Where the supply lead leaves a model-car servo, something must seal the opening and keep the wires from kinking. Measure from the centre of the opening on the case's outer end face.

- Opening: 5.4 mm wide, 2.7 mm high, through a wall 2.26 mm thick at the centre; the case closes its open top side during assembly
- That closing face is flat for only 0.55 mm in from the outside; behind it, the case's seal, a 0.6 mm rubber cord in a groove 0.48 mm high, crosses the opening and needs backing from below
- Inside, the wall's flat is about 3.3 mm wide and curves at 2.2 mm radius into 45° corners; the floor is 3.65 mm below centre and the motor 2.35 mm above
- Lead: three cores, each 1.2 mm across, side by side at 1.2 mm pitch
- A cable tie on the lead bears on the boot's inner end when the lead is pulled
- Outside, stay within 7.2 mm of the case, under the mounting ears
- Mud, splashes, −10 to 60 °C air and a warm case
- 20,000 a year

The boot seals by being slightly too big for its opening and slightly too small for its wires. Silicone stays soft over the whole temperature range, so it can do both.

The neck is 5.7 × 3.0 mm, squeezed 0.15 mm on each side. On top, the case's seal cord presses into it too, so the neck carries that seal across the opening. Inside the case, the passage is three joined holes of 1.05 mm that close on the 1.2 mm cores. Outside, it opens to a 3.9 × 1.2 mm slot, which guides the lead without gripping it.

A 6.4 × 3.4 mm collar covers the opening's edges. From there the nose tapers to 5.2 × 2.4 mm at 7 mm, which spreads the bend. An inner flange 7.8 mm wide follows the wall and its corners, and stops the tie from pulling the boot out.

It is moulded in two plates that part on the middle plane. One stepped blade, drawn out endwise, forms slot and grip together.

CAD program (CadQuery, mm):

```python
"""Cable boot. About the middle of its seat on the case's end face; the nose points to -X."""

import math
import cadquery as cq

BODY_L = 40
DRAFT = 3
BOOT_Z, BOOT_L, BOOT_COLLAR_L = 4.65, 7, 1
BOOT_ROOT, BOOT_TIP, BOOT_SLOT = (6.4, 3.4, 1), (5.2, 2.4, 0.7), (3.9, 1.2, 0.3)  # wide, high, corner radius
LOWER_JOINT_Z = 6
LOWER_ROOM = (37.4, 17.4, 5.7, 3.2)
LIP_H = 0.8
LIP_T = 0.8
LIP_PLAY = 0.05
NOTCH_W, BOOT_SQUEEZE, BOOT_FLANGE_L, BOOT_FLANGE_W, BOOT_FLANGE_DROP, GRIP_D, GRIP_WEB = 5.4, 0.15, 2, 7.8, 2.4, 1.05, 0.6
LEAD_D = 1.2
NOTCH_Z = 2 * BOOT_Z - LOWER_JOINT_Z
TRAY_INSET = LIP_PLAY + LIP_T
COVER_WALL = (BODY_L - LOWER_ROOM[0]) / 2 + TRAY_INSET
GRIP_L = COVER_WALL + BOOT_FLANGE_L


def draft_run(height, angle=DRAFT):
    return height * math.tan(math.radians(angle))


def rounded(width, height, radius):
    return cq.Sketch().rect(width, height).vertices().fillet(radius)


def clipped(length, width, clip, radius, inset, height):
    """A block with its upright corners clipped at 45 degrees and rounded, set in by inset all round."""
    return (
        cq.Workplane("XY")
        .box(length - 2 * inset, width - 2 * inset, height, centered=(True, True, False))
        .edges("|Z")
        .chamfer(clip - inset * (2 - math.sqrt(2)))
        .edges("|Z")
        .fillet(radius - inset)
    )


def ribbon_grip():
    """The boot's passage inside the case, which closes on the three cores."""
    return (
        cq.Sketch()
        .rarray(LEAD_D, 1, 3, 1)
        .circle(GRIP_D / 2)
        .reset()
        .rect(2 * LEAD_D, GRIP_WEB)
        .clean()
    )


nose = (
    cq.Workplane("YZ", origin=(-BOOT_L, 0, 0))
    .placeSketch(
        rounded(*BOOT_TIP),
        rounded(*BOOT_ROOT).moved(cq.Location(cq.Vector(0, 0, BOOT_L - BOOT_COLLAR_L))),
    )
    .loft()
)
collar = (
    cq.Workplane("YZ", origin=(-BOOT_COLLAR_L, 0, 0))
    .placeSketch(rounded(*BOOT_ROOT))
    .extrude(BOOT_COLLAR_L)
)

# neck in the notch
neck = (
    cq.Workplane("YZ")
    .rect(NOTCH_W + 2 * BOOT_SQUEEZE, LOWER_JOINT_Z - NOTCH_Z + 2 * BOOT_SQUEEZE)
    .extrude(GRIP_L)
)

# inner flange, shaped to the inside of the case's end wall
flange_h = BOOT_FLANGE_DROP + BOOT_ROOT[1] / 2
flange = (
    clipped(*LOWER_ROOM, TRAY_INSET + draft_run(LOWER_JOINT_Z + LIP_H - BOOT_Z), flange_h)
    .translate((BODY_L / 2, 0, 0))
    .intersect(
        cq.Workplane("XY").box(2 * GRIP_L, BOOT_FLANGE_W, flange_h, centered=(True, True, False))
    )
    .translate((0, 0, -BOOT_FLANGE_DROP))
)

# slot for the ribbon
slot = cq.Workplane("YZ", origin=(-BOOT_L, 0, 0)).placeSketch(rounded(*BOOT_SLOT)).extrude(BOOT_L)

# seal and strain relief
grip = cq.Workplane("YZ").placeSketch(ribbon_grip()).extrude(GRIP_L)

result = nose.union(collar).union(neck).union(flange).cut(slot).cut(grip)
```
